A round robot has lower and upper covers, both 488 mm across, with a ring between them that hides the joint and lines them up. Take the top of the tank deck as zero. The deck is 475 mm across and has four M4 nuts on a 462 mm circle. The lower cover ends 9 mm below zero, with a bore of 482 mm. It is two half shells, pushed on from front and rear once the ring is in place. The upper cover starts 4 mm above, with a bore of 481 mm, and is lowered on from above. A drip tray's rim passes overhead, 12 mm up at a radius of 237.5 mm.

All the covers are large mouldings whose size scatters. The ring takes light knocks and splashes, and it is in plain view. We build 2,000 robots a year.

I mould the band in black ABS as one ring, drawn straight up and down. Its visible part is 12 mm high and about 486 mm across. Standing 0.8 mm inside the lower cover and 1 mm inside the upper, it reads as a shadow line and hides small mismatches between them.

A thin spigot, 7 mm long, reaches down into the lower cover, with 0.3 to 0.5 mm of clearance. Another reaches 7 mm up into the upper cover and ends 11 mm above the deck, just under the tray's rim. Here I leave 1.5 mm all round, because a deep cover lowered blind over a close ring would jam. Six small tapered ribs close that gap to 0.3 mm at their feet, so the cover still ends up centred.

A 2.5 mm flange lies on the deck and takes the four M4 screws. It sits inside the covers, so no fixing shows. Its holes are slots 4.5 mm wide and 5.5 mm long that point at the ring's axis. Round holes, 4.5 mm across, would leave the screws only 0.25 mm each way. The ring's own size scatters too, and 0.15% of the 231 mm radius is already 0.35 mm, so some rings would miss the nuts. The slots leave 0.75 mm each way along the radius, and between them the four still centre the ring to 0.25 mm.

The part in OpenSCAD (millimetres):

```openscad
// Waist band. Heights are above the floor: the top of the tank deck, the brief's zero, lies at z = 328.

$fn = 96;
RING_FN = 360;  // for the large radii
FILLET_STEPS = 6;
eps = 0.01;

WALL = 3;
INSIDE_R = WALL / 2;  // where two walls of a cover meet
BODY_R = 244;
BAND_R = 243;
BAND_LOW = 320;
BAND_TOP = 332;
SPIGOT_R = 240.2;
SPIGOT_WALL = 1.8;
SPIGOT_H = 7;
// where one large moulding slides into another
RING_PLAY = 1.5;
CENTRING_RIB = 2.6;
CENTRING_RIBS = 6;
BAND_FLANGE_R = 226;
BAND_FLANGE_T = 2.5;
BAND_SCREW_R = 231;
BAND_SCREWS_AT = [0, 90, 180, 270];
BAND_SLOT = 5.5;  // the screws' slots point at the axis: they centre the ring, and take up the scatter of its size
UPPER_WALL = 3.5;
DECK_Z = 325;
DECK_T = 3;
DECK_TOP = DECK_Z + DECK_T;
CLEAR = 4.5;  // M4, ISO 273 medium

inner = SPIGOT_R - SPIGOT_WALL;
flange = DECK_TOP + BAND_FLANGE_T;
upper = BODY_R - UPPER_WALL - RING_PLAY;

function xy(p) = [p[0], p[1]];
function unit(v) = v / norm(v);

// The arc of radius r that rounds corner b between its neighbours a and c.
function fillet(a, b, c, r) =
    let (
        u = unit(a - b),
        w = unit(c - b),
        half = acos(u * w) / 2,
        inward = unit(u + w),
        centre = b + inward * r / sin(half),
        middle = atan2(-inward[1], -inward[0]),
        sweep = sign(cross(u, w)) * (90 - half)
    )
    [for (i = [0 : FILLET_STEPS])
        let (angle = middle + sweep * (1 - 2 * i / FILLET_STEPS))
        centre + r * [cos(angle), sin(angle)]];

// The points of a closed outline through corners [u, v], or [u, v, fillet radius].
function outline(corners) =
    let (n = len(corners))
    [for (i = [0 : n - 1])
        each len(corners[i]) > 2
            ? fillet(xy(corners[(i + n - 1) % n]), xy(corners[i]), xy(corners[(i + 1) % n]), corners[i][2])
            : [corners[i]]];

// A round from z0, where it is d across, to z1, narrowing by the draft.
module peg(d, z0, z1, draft = 0) {
    translate([0, 0, z0])
        cylinder(h = z1 - z0, r1 = d / 2, r2 = d / 2 - (z1 - z0) * tan(draft));
}

// A slot along x, centred on the origin.
module slot(length, width) {
    hull()
        for (side = [-1, 1])
            translate([side * (length - width) / 2, 0])
                circle(d = width);
}

module ring() {
    rotate_extrude($fn = RING_FN)
        polygon(outline([
            [BAND_FLANGE_R, DECK_TOP],
            [inner + 0.4, DECK_TOP, INSIDE_R],
            [inner + 0.7, BAND_LOW - SPIGOT_H],
            [SPIGOT_R + 0.3, BAND_LOW - SPIGOT_H],
            [SPIGOT_R + 0.5, BAND_LOW],
            [BAND_R + 0.2, BAND_LOW],
            [BAND_R, BAND_TOP],
            [upper, BAND_TOP],
            [upper - 0.3, BAND_TOP + SPIGOT_H],
            [upper - SPIGOT_WALL, BAND_TOP + SPIGOT_H],
            [upper - SPIGOT_WALL - 0.2, flange, INSIDE_R],
            [BAND_FLANGE_R + 0.1, flange]
        ]));
}

module band() {
    difference() {
        union() {
            ring();
            for (i = [0 : CENTRING_RIBS - 1])
                rotate([0, 0, 90 / CENTRING_RIBS + i * 360 / CENTRING_RIBS])
                    translate([upper - 0.1, 0, 0])
                        peg(CENTRING_RIB, BAND_TOP - 0.5, BAND_TOP + SPIGOT_H - 1, 3);
        }
        for (angle = BAND_SCREWS_AT)
            rotate([0, 0, angle])
                translate([BAND_SCREW_R, 0, DECK_TOP - eps])
                    linear_extrude(height = BAND_FLANGE_T + 2 * eps)
                        slot(BAND_SLOT, CLEAR);
    }
}

band();
```
